Please design the pipe section of a gas flowmeter, with a side opening for a removable probe. We need 3,000 a year.

Datum: where the pipe axis meets the upright probe axis.
- Flanges are welded on at 137 mm to each side; their ends are 60.3 mm outside, 52.5 mm bore.
- The probe is 19 mm across where it enters the gas. Its metal seal, 23.8 mm outside, needs a flat seat 56 mm up. Above it the probe has a 23.8 mm pilot, and a 28 mm collar that lands at 73 mm.
- A 4 mm wide key on the probe, 60.5 to 70.5 mm up and reaching 13.4 mm from the axis, faces square to the flow and sets the angle.
- An M30 x 1.5 union nut, its foot at 61.5 mm, pulls the probe down with up to 13 kN. Of this the seal takes 4.5 kN.

Clean gas, -40 to +180 °C, proof tested at 30 bar. The head above may be knocked sideways. Flow direction must stay readable.

A tee milled from solid would turn most of its block into chips, so this is an investment casting in 316L. The runs, bore and branch are then turned and the key's groove milled.

- The runs keep the pipe's 60.3 mm. The middle swells to 64 mm, which leaves 5.75 mm of wall round the opening.
- The branch flares into the tee with large radii, and two 5 mm gussets stiffen it against knocks along the pipe.
- The seat lies 17 mm deep in a 24 mm bore, above a 20 mm passage that clears the probe by 0.5 mm a side.
- The key's groove is 4.2 mm wide and ends at 60 mm, above the seal, so it opens no leak path.
- The thread's run-out leaves 1.85 mm of wall. Seal force and proof pressure, 4.5 + 1.2 kN, pull on about 142 mm² there: 40 MPa.
- Small lips at both ends feed the girth welds.
- The flow arrow is cast on, 0.8 mm proud, so it cannot come off.

The model, in FreeCAD:

```python
"""Measuring tube."""

import math

import FreeCAD as App
import Part
from FreeCAD import Vector

FACE_TO_FACE = 375
FLANGE_L = 50.5
PIPE_R, BORE_R = 30.15, 26.25  # NPS 2 schedule 40
LIP_H, LIP_L = 0.4, 1.6  # fusion lip on each side of a girth weld
TUBE_END = FACE_TO_FACE / 2 - FLANGE_L
TEE_R, TEE_END = 32, 48.5
RINGS, RING_W, RING_DEPTH = (122, 125), 0.8, 0.3
BRANCH_SIDE = [(26.5, 16), (22, 31, 30), (17.3, 42, 20), (16.6, 58.5)]
BRANCH_SHOULDER, BRANCH_TOP, BRANCH_BORE_R = BRANCH_SIDE[-1][1], 73, 10
LAND_R, LAND_TOP = 16.2, 60.5
GUSSET_T, GUSSET_FOOT, GUSSET_TOP, BLEND = 5, 30, 57, 2
ARROW, ARROW_H = [(-11, 2.4), (13, 2.4), (13, 4.6), (24, 0)], 0.8
UNION_R = 15
RELIEF_W, RELIEF_DEPTH = 3, 1.15  # run-out of the 1.5 threads
SEAT_R, SEAT_Z, MOUTH_W, MOUTH_H = 12, 56, 0.8, 1.4
TONGUE_W = 4
TONGUE_DROP = 12.5  # out of its groove it holds the nut 1 above the branch, where no thread catches
GROOVE_W = TONGUE_W + 0.2
GROOVE_L = TONGUE_DROP + 0.5

ORIGIN, X, Z = Vector(0, 0, 0), Vector(1, 0, 0), Vector(0, 0, 1)


def section(*corners):
    """A closed outline in the XZ plane through corners (x, z) or (x, z, radius), the last one sharp."""
    points = [Vector(corner[0], 0, corner[1]) for corner in corners]
    edges = []
    end = points[-1]
    for i, corner in enumerate(corners):
        point = points[i]
        if len(corner) == 3:
            radius = corner[2]
            back = (points[i - 1] - point).normalize()
            ahead = (points[(i + 1) % len(points)] - point).normalize()
            half = back.getAngle(ahead) / 2
            reach = radius / math.tan(half)
            start = point + back * reach
            middle = point + (back + ahead).normalize() * (radius / math.sin(half) - radius)
            edges.append(Part.LineSegment(end, start).toShape())
            end = point + ahead * reach
            edges.append(Part.Arc(start, middle, end).toShape())
        else:
            edges.append(Part.LineSegment(end, point).toShape())
            end = point
    return Part.Face(Part.Wire(edges))


def band(r0, r1, z, width):
    """The section of a groove or ring, centred on z."""
    return section((r0, z - width / 2), (r1, z - width / 2), (r1, z + width / 2), (r0, z + width / 2))


def weld_end(z):
    return [(PIPE_R + LIP_H, z), (PIPE_R, z - LIP_L)]


def touches(shape, point):
    """Whether the point lies on the skin of the shape."""
    return shape.Shells[0].distToShape(Part.Vertex(point))[0] < 0.01


TUBE_RUN = [*weld_end(TUBE_END), (PIPE_R, TEE_END + 1, 0.8), (TEE_R, TEE_END)]
BRANCH_BORE = [(SEAT_R + MOUTH_W, BRANCH_TOP), (SEAT_R, BRANCH_TOP - MOUTH_H), (SEAT_R, SEAT_Z), (BRANCH_BORE_R + 0.3, SEAT_Z), (BRANCH_BORE_R, SEAT_Z - 0.5)]
BRANCH_END = [(UNION_R - 1.1, BRANCH_TOP), (UNION_R, BRANCH_TOP - 1.1), (UNION_R, LAND_TOP), (LAND_R, LAND_TOP), (LAND_R, BRANCH_SHOULDER)]

# drawn below the axis, which keeps the seam away from the branch
run = [(x, -r, *radius) for r, x, *radius in TUBE_RUN]
other_run = [(-x, *rest) for x, *rest in run[::-1]]
tube = section((TUBE_END, 0), *run, *other_run, (-TUBE_END, 0)).revolve(ORIGIN, X, 360)  # tee and runs
branch = section((0, BRANCH_SIDE[0][1]), *BRANCH_SIDE, *BRANCH_END[::-1], (0, BRANCH_TOP)).revolve(ORIGIN, Z, 360)
tube = tube.fuse(branch)
tube = tube.makeFillet(BLEND, [e for e in tube.Edges if isinstance(e.Curve, Part.BSplineCurve)])

top = BRANCH_SIDE[-1][0] - 0.5
gussets = section((-GUSSET_FOOT - 1, PIPE_R), (GUSSET_FOOT + 1, PIPE_R), (top, GUSSET_TOP), (-top, GUSSET_TOP))
gussets = gussets.translated(Vector(0, -GUSSET_T / 2, 0)).extrude(Vector(0, GUSSET_T, 0))
gussets = gussets.makeFillet(1.5, [e for e in gussets.Edges if e.BoundBox.ZLength > 1])

# round the corner where the gussets meet the tube
joined = tube.fuse(gussets)
corner_edges = []
for e in joined.Edges:
    middle = e.valueAt((e.FirstParameter + e.LastParameter) / 2)
    if touches(gussets, middle) and touches(tube, middle):
        corner_edges.append(e)
tube = joined.makeFillet(1, corner_edges)

# flow arrow, cast on
arrow = section(*ARROW, *[(x, -z) for x, z in ARROW[-2::-1]]).extrude(Vector(0, -TEE_R - 1, 0))
arrow = arrow.common(Part.makeCylinder(TEE_R + ARROW_H, 2 * TEE_END, Vector(-TEE_END, 0, 0), X))
tube = tube.fuse(arrow)

tube = tube.cut(band(UNION_R - RELIEF_DEPTH, LAND_R, LAND_TOP + RELIEF_W / 2, RELIEF_W).revolve(ORIGIN, Z, 360))

for x in RINGS:
    for side in (1, -1):
        start = Vector(side * x - RING_W / 2, 0, 0)
        ring = Part.makeCylinder(TEE_R, RING_W, start, X)
        ring = ring.cut(Part.makeCylinder(PIPE_R - RING_DEPTH, RING_W, start, X))
        tube = tube.cut(ring)

tube = tube.cut(Part.makeCylinder(BORE_R, 2 * TUBE_END, Vector(TUBE_END, 0, 0), Vector(-1, 0, 0)))
tube = tube.cut(section((0, BRANCH_TOP), *BRANCH_BORE, (BRANCH_BORE_R, 0), (0, 0)).revolve(ORIGIN, Z, 360))

# groove for the tongue, which turns the probe square to the flow
groove_r = GROOVE_W / 2
groove_bottom = BRANCH_TOP - GROOVE_L
a = Vector(-groove_r, 0, groove_bottom + groove_r)
b = Vector(-groove_r, 0, BRANCH_TOP + 1)
c = Vector(groove_r, 0, BRANCH_TOP + 1)
d = Vector(groove_r, 0, groove_bottom + groove_r)
groove = Part.Face(Part.Wire([
    Part.LineSegment(a, b).toShape(),
    Part.LineSegment(b, c).toShape(),
    Part.LineSegment(c, d).toShape(),
    Part.Arc(d, Vector(0, 0, groove_bottom), a).toShape(),
]))
tube = tube.cut(groove.extrude(Vector(0, TEE_R, 0)))

result = tube
Part.show(result)
```
